In the hip of a worn leg frame, this part rides on a straight rail and carries a vertical pivot at its centre, the datum. Below are two rail blocks, 34.7 × 27 mm, centred 23.35 mm each way along the rail, each with four M3 threads at 15 × 20 mm, 3.5 mm deep. The pivot is a 15 mm pin in two flanged bushes, 17 mm outside, with their flanges seated 17 mm apart; a cap 23 mm across and 4 mm thick closes its lower end. Springs 10.8 mm across push on both ends, 11 mm above the block tops; they are 57 mm long when centred and 27 mm at the end of the 30 mm stroke, where the part meets walls 71.5 mm from the datum. A 5 mm stop dowel reaches down 3.5 mm into the part, 17 mm from the pivot, and swings ±20° about a line 45° off the rail, to either hand. Side plates 36 mm apart rise 12 mm above the block tops. Peak moment along the rail is 57 N m. Four a year.

The moment puts 57 / 0.0467 = 1.2 kN on each block, and the bush seat must stay square to the rail, so this is one block milled from 7075-T6 and anodised.

The body is 83 × 32 mm, 2 mm clear of each side plate, and its ends meet the walls after 30 mm. It is 22.5 mm high: 17 mm for the bushes and a 5.5 mm recess below for the lower flange and cap. A 44 mm hub, needed for the stop slots, starts 14.5 mm up and so passes over the plates.

Two arc slots, 5.2 mm wide and 4 mm deep, let the same piece serve either leg. Spring bores of 11.5 mm run 27 mm deep, which is the spring's length at full stroke.

A shoulder 2.5 mm deep lines up both blocks along one milled face. Screw heads are sunk 9.5 mm, so M3 × 16 screws enter the blocks by 3 mm.

CAD program (OpenSCAD, mm):

```openscad
// Second carriage. Its underside lies on two blocks, at z = 0; it carries the twist bushes, with room for the cap under them.

$fn = 96;
eps = 0.01;

TWIST = [-20, 20];
CLEAR_3 = 3.4;  // ISO 273 medium
LEAD_IN = 0.4;
DOWEL_D = 5;
STOP_SLOT_W = 5.2;
TWIST_STOP_R = 17;
STOP_SLOT_DEPTH = 4;
RAIL_12_BLOCK = [34.7, 27];  // MGN12C
RAIL_12_HOLES = [15, 20];
M3_COUNTERBORE = 6;
HOUSING_T = 17;
// ISO 3547 flanged, PTFE-lined, two in an H7 seat; they run dry and bear rocking
BUSH_OUTSIDE = 17;
BUSH_WALL = 1;
CAP_RECESS_D = 26;
CAP_RECESS = 5.5;
SLIDE_ANGLE = 45;
STROKE = 30;  // each way; the full twist about the wearer's hip takes 29
SECOND_L = 83;
SECOND_W = 32;
SECOND_HUB_R = 22;
SECOND_HUB_T = 8;
SECOND_BLOCK_GAP = 12;  // the pivot's screw goes in between the two blocks
SECOND_T = CAP_RECESS + HOUSING_T;
SECOND_BLOCKS_X = (RAIL_12_BLOCK[0] + SECOND_BLOCK_GAP) / 2;
SECOND_SCREW_SINK = 9.5;
// both blocks of a carriage are pressed against one milled shoulder as their screws are tightened
SHOULDER_L = 68;
SHOULDER_H = 2.5;
CENTRING_L = 57;
SPRING_BORE = 11.5;
SECOND_SPRING_Z = 11;
CORNER_R = 3;
HUB_FILLET = 6.5;

// A hole from a face at z = 0, running along +z.
module drilled(d, depth) {
    translate([0, 0, -eps])
        cylinder(d = d, h = depth + eps);
}

// A 90 degree cone from wide down to d, running along +z.
module sunk(d, wide) {
    translate([0, 0, -eps])
        cylinder(r1 = wide / 2 + eps, r2 = d / 2 - eps, h = (wide - d) / 2 + 2 * eps);
}

// Turns a tool that runs along +z to run down from the top face.
module from_top() {
    translate([0, 0, SECOND_T])
        mirror([0, 0, 1])
            children();
}

// The seat of a pivot's two bushes, chamfered at each end to clear the bend of the flange.
module bush_seat() {
    drilled(BUSH_OUTSIDE, HOUSING_T + eps);
    sunk(BUSH_OUTSIDE, BUSH_OUTSIDE + 2 * BUSH_WALL);
    translate([0, 0, HOUSING_T])
        mirror([0, 0, 1])
            sunk(BUSH_OUTSIDE, BUSH_OUTSIDE + 2 * BUSH_WALL);
}

// The screws of the two blocks.
module block_holes() {
    for (x = [-SECOND_BLOCKS_X, SECOND_BLOCKS_X], a = [-1, 1], b = [-1, 1])
        translate([x + a * RAIL_12_HOLES[0] / 2, b * RAIL_12_HOLES[1] / 2, 0])
            children();
}

function arc(centre, r, from, to, n = 48) =
    [for (i = [0 : n]) let (t = from + (to - from) * i / n) centre + r * [cos(t), sin(t)]];

// The arc slot in which a stop dowel runs through span, about the direction middle.
module stop_slot(radius, middle, span, depth) {
    play = (STOP_SLOT_W - DOWEL_D) / 2 / radius * 180 / PI;
    from = middle + span[0] + play;
    to = middle + span[1] - play;
    r = STOP_SLOT_W / 2;
    translate([0, 0, -eps])
        linear_extrude(depth + eps)
            polygon(concat(
                arc([0, 0], radius + r, from, to),
                arc(radius * [cos(to), sin(to)], r, to + 5, to + 175),
                arc([0, 0], radius - r, to, from),
                arc(radius * [cos(from), sin(from)], r, from + 185, from + 355)
            ));
}

module plate() {
    linear_extrude(SECOND_T)
        offset(r = CORNER_R)
            square([SECOND_L - 2 * CORNER_R, SECOND_W - 2 * CORNER_R], center = true);
}

module hub() {
    translate([0, 0, SECOND_T - SECOND_HUB_T])
        linear_extrude(SECOND_HUB_T)
            offset(r = -HUB_FILLET)
                offset(delta = HUB_FILLET) {
                    square([2 * SECOND_HUB_R, SECOND_W], center = true);
                    circle(SECOND_HUB_R);
                }
}

module shoulder() {
    translate([-SHOULDER_L / 2, RAIL_12_BLOCK[1] / 2, -SHOULDER_H])
        cube([SHOULDER_L, (SECOND_W - RAIL_12_BLOCK[1]) / 2, SHOULDER_H + eps]);
}

difference() {
    union() {
        plate();
        hub();
        shoulder();
    }
    drilled(CAP_RECESS_D, CAP_RECESS);
    translate([0, 0, CAP_RECESS])
        bush_seat();
    from_top()
        block_holes() {
            drilled(CLEAR_3, SECOND_T + eps);
            drilled(M3_COUNTERBORE, SECOND_SCREW_SINK);
        }
    for (way = [-1, 1]) {
        from_top()
            stop_slot(TWIST_STOP_R, 180 + way * SLIDE_ANGLE, TWIST, STOP_SLOT_DEPTH);  // one for each leg
        translate([way * SECOND_L / 2, 0, SECOND_SPRING_Z])
            rotate([0, -way * 90, 0]) {
                drilled(SPRING_BORE, CENTRING_L - STROKE);
                sunk(SPRING_BORE, SPRING_BORE + 2 * LEAD_IN);
            }
    }
}
```
